Gardeners set a mower's cutting height with this hand control, sometimes in gloves, and may force it with 5 N m against its stop. It sits over a round plinth 94 mm across, whose top is the datum, in a recess 98 mm wide. A shaft comes up through the plinth: round and 16 mm thick to just above the datum, then a 13 mm hexagon from 1 to 11 mm, with a pilot hole for a 4.2 mm thread-forming screw in its end. Round the shaft, a 16 × 2 mm O-ring lies in a 19.1 mm seat, 4.8 mm deep, and must not climb out. The top carries a scale ring, 39 mm inside, 53.8 mm outside and 1.8 mm thick, glued at any angle, and a rubber cap with an 11.5 mm plug that hides the screw. Sun, rain and 15,000 pieces a year apply.

Gloved hands need a large grip. At 44 mm radius, 5 N m takes 5 / 0.044 = 114 N at the rim, and seven raised lugs give the fingers hold. The dial stays inside the plinth's edge and runs 0.6 mm above it.

The torque passes through a hexagon socket nearly 10 mm deep. The screw clamps a 2.5 mm web onto the shaft's end, and its head lies in an 11 mm hole that also grips the cap's plug. Below the hub a thin ring reaches 2 mm into the plinth. It leaves the O-ring 2.8 mm of height, so the O-ring stays in its seat.

A round recess, 54 mm across and 1.5 mm deep, lets the scale ring be turned to the true height before gluing.

ASA keeps its colour and toughness in sunlight. The injection-moulded body is hollow, with walls of 2.2 mm on the lugs' flanks and 2.7 to 3.1 mm on the crown, the cone and the lugs' tops, thickened to 3.6 mm at the skirt, where the hand pushes, and up to 3.9 mm in the shoulder over it.

CAD program (FreeCAD, mm):

```python
"""Height dial. z counts up from the ground; the datum, the plinth's top, lies at PLINTH_Z."""

import math

import FreeCAD as App
import Part
from FreeCAD import Vector

CORE_DRAFT = 0.6  # in bores
PLINTH_Z = 213
CAM_TOP = 224
CAM_HEX = 13
DIAL_SEAL_Z = 208.2
DIAL_R, DIAL_BASE, DIAL_TOP, DIAL_LUGS, RING = 44, PLINTH_Z + 0.6, 233, 7, (39, 54, 1.5)
ORIGIN, UP = Vector(0, 0, 0), Vector(0, 0, 1)


def slope(degrees):
    return math.tan(math.radians(degrees))


def polar(radius, degrees):
    return radius * math.cos(math.radians(degrees)), radius * math.sin(math.radians(degrees))


def outline(corners, z, grow=0.0):
    """A wire at height z from anticlockwise corners (x, y), moved outward by grow."""
    points = [Vector(x, y, z) for x, y in corners]
    moved = []
    for k, point in enumerate(points):
        a = (point - points[k - 1]).normalize().cross(UP)
        b = (points[(k + 1) % len(points)] - point).normalize().cross(UP)
        moved.append(point + (a + b) * (grow / (1 + a.dot(b))))
    return Part.makePolygon(moved + moved[:1])


def tier(corners, *levels):
    """Lofts an outline through levels (height, growth)."""
    return Part.makeLoft([outline(corners, z, grow) for z, grow in levels], True, True)


def hole(d, z0, z1, draft=CORE_DRAFT):
    """A cored hole on the axis: d across at z0, tapering toward z1."""
    height = abs(z1 - z0)
    start, direction = Vector(0, 0, z0), Vector(0, 0, math.copysign(1, z1 - z0))
    if draft:
        return Part.makeCone(d / 2, d / 2 - height * slope(draft), height, start, direction)
    return Part.makeCylinder(d / 2, height, start, direction)


def turned(profile):
    """A profile (radius, z) revolved about the z axis."""
    points = [Vector(r, 0, z) for r, z in profile]
    return Part.Face(Part.makePolygon(points + points[:1])).revolve(ORIGIN, UP, 360)


def hexagon(across_flats):
    return [polar(across_flats / math.sqrt(3), 60 * k) for k in range(6)]


base, floor, ring = DIAL_BASE, DIAL_TOP - RING[2], DIAL_SEAL_Z + 2.8

shells = []
for inset, skirt in ((0, 0), (2.2, 3.6)):  # the skirt bears a hand that forces the dial against its stop
    body = turned([
        (0, base),
        (DIAL_R - skirt, base),
        (DIAL_R - 0.4 - skirt, base + 5.5 - 0.75 * skirt),
        (32.5 - skirt / 2, base + 9 - skirt),
        (29.5 - inset, floor - 0.5 - inset),
        (0, floor - 0.5 - inset),
    ])
    lug = tier(
        [(24, -4.5), (DIAL_R, -6.5), (DIAL_R, 6.5), (24, 4.5)],
        (base + 2, 0.5 - inset),
        (DIAL_TOP, -1.3 - inset),
    )
    limit = turned([
        (0, base),
        (DIAL_R - 0.8 - skirt, base),
        (DIAL_R - 1.8 - skirt, base + 11.5 - inset * 0.7),
        (28, DIAL_TOP - 0.6 - inset * 1.6),
        (0, DIAL_TOP - 0.6 - inset * 1.6),
    ])
    lug = lug.common(limit.rotated(ORIGIN, UP, 180))  # the seam lies away from the lug
    lugs = [lug.rotated(ORIGIN, UP, 360 / DIAL_LUGS * k) for k in range(DIAL_LUGS)]
    shells.append(body.multiFuse(lugs))
dial = shells[0].cut(shells[1])

dial = dial.fuse(turned([(0, floor - 1), (29.4, floor - 1), (28.6, DIAL_TOP), (0, DIAL_TOP)]))
dial = dial.cut(hole(RING[1], DIAL_TOP, floor, 0))
dial = dial.cut(turned([
    (RING[1] / 2 - 2.4, floor - 0.6),
    (RING[1] / 2, floor - 0.6),
    (RING[1] / 2, floor),
    (RING[1] / 2 - 2.8, floor),
]))  # room for the mark of the ring's gate

# the hub ends in a ring that keeps the seal in its seat
dial = dial.fuse(turned([(0, ring), (9.3, ring), (9.35, base), (10.4, base), (10.7, floor - 1), (0, floor - 1)]))
dial = dial.cut(hole(16.4, ring, base + 0.6))
dial = dial.cut(tier(hexagon(CAM_HEX), (base + 0.6, 0.14), (CAM_TOP, 0.04)))
dial = dial.cut(hole(4.6, CAM_TOP, floor, 0))
dial = dial.cut(hole(11, floor, CAM_TOP + 2.5))

result = dial.removeSplitter()
Part.show(result)
```
